Ten plates a year are needed to carry the working parts of an injection mould half, under 1,600 kN of clamp force. From the centre of the underside, the plate holds a square-cornered cavity block, 340 x 96 x 45 mm (±0.03), with its face at z 100.1 and M8 threads below at (±135, 0) and (±50, 0); four 26 mm guide pillars at (±196, ±123), one of them 2 mm further in; and two slides, 286 and 300 mm wide, that run along y with soles at z 70.1, on 6 mm wear plates at (±112, ±115), under 20 mm gibs. Centre keys 20 mm wide at (0, ±112) guide the slides, M6 stop screws at (±45, ±135) end their travel, M12 ball plungers at (±24, ±135) hold them open, and the fixed half's 22 mm angle pins need room at the plate's long edges at x ±70. The plate rests on four 40 mm support pillars at (±70, ±55) and on 58 mm spacers at y ±121, with M12 screws at x 0 and ±150 and 16 mm dowels at x ±110, lets ejector pins and four 20 mm return pins at (±194, ±71) through, and brings water from R1/4 nipples to the block at (155, ±31), with no drilling deeper than ten diameters. An M16 eyebolt in the end at x 225 lifts the whole mould, of which this half alone weighs 217 kg, while straps on M10 screws in both ends tie the halves together.

The plate takes clamp force and holds every position, so I make it from one 450 x 300 x 100 mm block of prehardened 42CrMo4. It is ground, milled and bored, and nothing is hardened afterwards that could pull the pocket out of place.

The pocket is 340.06 x 96.06 mm, so block and pocket can each stray 0.03 mm. Its floor at z 55.1 leaves the block 0.1 mm proud, and the clamp closes on the block first. A 12 mm bore in each corner makes room for the block's square corners.

Both slide ways run out through the plate's edges, which lets a cutter pass straight through. Their floors lie 0.5 mm below the slides' soles, so only the wear plates carry.

The pillar bores are counterbored from below, where the spacers trap the heads. Water enters and leaves by two drillings 74 mm deep from one end, each met by an 8 mm hole from the pocket's floor. Slots at the corners of the top take a pry bar.

CAD program (CadQuery, mm):

```python
"""Core plate."""

import cadquery as cq


def four(x, y):
    return [(-x, -y), (x, -y), (x, y), (-x, y)]


def pair(x, y):
    return [(-x, y), (x, y)]


PLAY = 0.05
FIT = 0.02
EDGE = 1.5
G14 = 13.157
PITCH = {4: 0.7, 5: 0.8, 6: 1, 8: 1.25, 10: 1.5, 12: 1.75, 16: 2, G14: 1.337}
CLEAR = {5: 5.5, 6: 6.6, 8: 9, 10: 11, 12: 13.5}
CBORE = {6: 11, 8: 14, 10: 17.5, 12: 20}
THREAD = {4: 12, 5: 13, 6: 14, 8: 16, 10: 19, 12: 22, 16: 32, G14: 11}  # depths of blind threads
LENGTH, WIDTH, CORE_T = 450, 300, 100
SPACER_W = 58
SPACER_Y = (WIDTH - SPACER_W) / 2
DATUM = 10  # the chamfer that marks the datum corner
PRY, PRY_DEPTH = 25, 5
MAIN_SCREWS = [-150, 0, 150]
DOWELS = [-110, 110]
DOWEL_D = 16
DOWEL_DEPTH = 21
LIFT_Z = 68  # M16 eyebolt thread; in the press this side is up and the slides run level
STRAP_Y, STRAP_Z = 40, 80  # M10 threads for the straps that tie the halves together for lifting
PILLAR_D = 26
PILLAR_HEAD_D, PILLAR_HEAD_T = 31, 8
PILLAR_X, PILLAR_Y, PILLAR_OFFSET = 196, 123, 2
PILLARS = [(-PILLAR_X + PILLAR_OFFSET, -PILLAR_Y)] + four(PILLAR_X, PILLAR_Y)[1:]
INSERT_L, INSERT_W, INSERT_T, PROUD = 340, 96, 45, 0.1
POCKET_BAND = 0.03  # insert and pocket are each held to this, and the pocket is larger by both bands
POCKET_L, POCKET_W = INSERT_L + 2 * POCKET_BAND, INSERT_W + 2 * POCKET_BAND
CAVITIES = [-109, -31, 31, 109]
DROPS = pair(70, 4)
INSERT_SCREWS, INSERT_SINK = pair(135, 0) + pair(50, 0), 17  # reached through holes in the clamp and ejector plates
DOGBONE_D, DOGBONES = 12, four(INSERT_L / 2 - 3.5, INSERT_W / 2 - 3.5)
WATER_D = 8
WATER_X = 155
WATER_Y = 31
RISERS = [(WATER_X, -WATER_Y), (WATER_X, WATER_Y)]
PORT_Y, PORT_Z = 27, 30
FRONT = {"turn": 180, "width": 286}
REAR = {"turn": 0, "width": 300}
AXIS_H = 30
LIP_W = 3.5
LIP_H = 8
ANGLE_HOLES = pair(70, 42)
GIB_W = 20
GIB_L = 101
GIB_SCREWS = [-42, 0, 42]
GIB_Y = (WIDTH - GIB_L) / 2
SOLE_L, SOLE_W, SOLE_T, SOLE_PROUD, SOLE_SCREWS = 70, 36, 6, 0.5, [-20, 20]  # wear plates under the slides
SOLE_X, SOLE_Y = 112, (WIDTH - SOLE_L) / 2
KEY_W = 20
KEY_T = 10
KEY_Y = 112
KEY_PROUD = 5
KEY_SCREWS = [-20, 20]
STOP_Y = 135
STOP_X = 45
PLUNGER_X, PLUNGER_D, PLUNGER_L, PLUNGER_WAY_D = 24, 12, 22, 14  # screwed in and set through holes in clamp plate and spacers
NOTCH_W = 25
NOTCH_Y = 110
PIN_CLEAR_D = 8
HEX_PINS, NECK_PINS = [(x, 17) for x in CAVITIES], [(x, -3) for x in CAVITIES]  # no pin marks the tube, on which the hose seals
PINS = HEX_PINS + NECK_PINS + DROPS
RETURN_D = 20
RETURNS = four(194, 71)
SPRING_SEAT_D = 34
SPRING_SEAT = 60
PARTING = CORE_T + PROUD
POCKET_Z = PARTING - INSERT_T
SLIDE_Z = PARTING - AXIS_H
WAY_Z = SLIDE_Z - SOLE_PROUD
GIB_Z = SLIDE_Z + LIP_H + PLAY
SOLE_Z, KEY_Z = SLIDE_Z - SOLE_T, SLIDE_Z + KEY_PROUD - KEY_T


def at(points, z):
    """Places at one height, facing up."""
    return cq.Workplane("XY", origin=(0, 0, z)).pushPoints(points)


def under(points):
    """Places on the underside, facing down, given as seen from above."""
    underside = cq.Plane(origin=(0, 0, 0), xDir=(1, 0, 0), normal=(0, 0, -1))
    return cq.Workplane(underside).pushPoints([(x, -y) for x, y in points])


def tap_drill(size):
    return round(size - PITCH[size], 1)


def drill_depth(size):
    return THREAD[size] + 3 * PITCH[size]


def holes(places, d, depth):
    return places.circle(d / 2).extrude(-depth)


def tapped(places, size):
    return holes(places, size, THREAD[size]).union(holes(places, tap_drill(size), drill_depth(size)))


def counterbored(places, size, sink, depth):
    return holes(places, CLEAR[size], depth).union(holes(places, CBORE[size], sink))


def recess(places, length, width, depth):
    return places.rect(length, width).extrude(depth)


def across(xs):
    """Places along both spacers."""
    return [(x, y) for y in (-SPACER_Y, SPACER_Y) for x in xs]


def both(points):
    """Places given for the rear slide way, in both ways."""
    return points + [(-x, -y) for x, y in points]


def way_width(side):
    return side["width"] + 2 * LIP_W + 1


def gib_seat_width(side):
    return side["width"] + 2 * GIB_W + 2 * FIT


def gib_screws(side):
    sign = -1 if side["turn"] else 1
    return [(x, sign * y) for dy in GIB_SCREWS for x, y in pair((side["width"] + GIB_W) / 2, GIB_Y + dy)]


SOLE_HOLES = both([p for dy in SOLE_SCREWS for p in pair(SOLE_X, SOLE_Y + dy)])
KEY_HOLES = both([(0, KEY_Y + dy) for dy in KEY_SCREWS])
STOPS, PLUNGERS = both(pair(STOP_X, STOP_Y)), both(pair(PLUNGER_X, STOP_Y))
NOTCH_X = ANGLE_HOLES[1][0]
RIGHT = cq.Workplane("YZ", origin=(LENGTH / 2, 0, 0))
LEFT = cq.Workplane("ZY", origin=(-LENGTH / 2, 0, 0))
PORT_DEPTH = LENGTH / 2 - WATER_X + WATER_D / 2


def plate_outline(width):
    x, y = LENGTH / 2, width / 2
    return [(-x + DATUM, -y), (-x, -y + DATUM), (-x, y), (x, y), (x, -y)]


def base_plate(width, thickness):
    return (
        cq.Workplane("XY")
        .polyline(plate_outline(width))
        .close()
        .extrude(thickness)
        .faces(">Z")
        .edges()
        .chamfer(EDGE)
    )


plate = base_plate(WIDTH, CORE_T)

# pry slots
plate = plate.cut(at(four(LENGTH / 2, WIDTH / 2), CORE_T).polygon(4, 2 * PRY).extrude(-PRY_DEPTH))

# insert pocket
plate = (
    plate.cut(recess(at([(0, 0)], POCKET_Z), POCKET_L, POCKET_W, CORE_T))
    .cut(holes(at(DOGBONES, CORE_T), DOGBONE_D, CORE_T - POCKET_Z))
    .cut(counterbored(under(INSERT_SCREWS), 8, INSERT_SINK, POCKET_Z))
)

# slide ways
for side, y in (FRONT, -WIDTH / 4), (REAR, WIDTH / 4):
    plate = (
        plate.cut(recess(at([(0, y)], WAY_Z), way_width(side), WIDTH / 2, CORE_T))
        .cut(recess(at([(0, y)], GIB_Z), gib_seat_width(side), WIDTH / 2, CORE_T))
        .cut(tapped(at(gib_screws(side), GIB_Z), 6))
    )
plate = (
    plate.cut(recess(at(pair(SOLE_X, 0), SOLE_Z), SOLE_W + 2 * PLAY, WIDTH, SOLE_T))
    .cut(recess(at([(0, 0)], KEY_Z), KEY_W + FIT, WIDTH, KEY_T))
    .cut(tapped(at(SOLE_HOLES, SOLE_Z), 5))
    .cut(tapped(at(KEY_HOLES, KEY_Z), 5))
    .cut(tapped(at(STOPS, WAY_Z), 6))
    .cut(holes(at(PLUNGERS, WAY_Z), PLUNGER_D, PLUNGER_L))
    .cut(holes(under(PLUNGERS), PLUNGER_WAY_D, WAY_Z - PLUNGER_L))
)
notches = at(four(NOTCH_X, WIDTH / 2), 0).slot2D(WIDTH - 2 * NOTCH_Y + NOTCH_W, NOTCH_W, 90).extrude(CORE_T)
plate = plate.cut(notches)

# pillars, ejector set and main screws
plate = (
    plate.cut(holes(under(PILLARS), PILLAR_D, CORE_T))
    .cut(holes(under(PILLARS), PILLAR_HEAD_D + 1, PILLAR_HEAD_T + PLAY))
    .cut(holes(under(RETURNS), RETURN_D + FIT, CORE_T))
    .cut(holes(under(RETURNS), SPRING_SEAT_D, SPRING_SEAT))
    .cut(holes(under(PINS), PIN_CLEAR_D, POCKET_Z))
    .cut(holes(under(across(DOWELS)), DOWEL_D, DOWEL_DEPTH))
    .cut(tapped(under(across(MAIN_SCREWS)), 12))
    .cut(tapped(RIGHT.pushPoints([(0, LIFT_Z)]), 16))
    .cut(tapped(LEFT.pushPoints([(STRAP_Z, -STRAP_Y)]), 10))
    .cut(tapped(RIGHT.pushPoints([(STRAP_Y, STRAP_Z)]), 10))
)

# water to and from the insert
ports = RIGHT.pushPoints(pair(PORT_Y, PORT_Z))
plate = (
    plate.cut(holes(ports, G14, THREAD[G14]))
    .cut(holes(ports, tap_drill(G14), PORT_DEPTH))
    .cut(holes(at(RISERS, POCKET_Z), WATER_D, POCKET_Z - PORT_Z))
)

result = plate
```
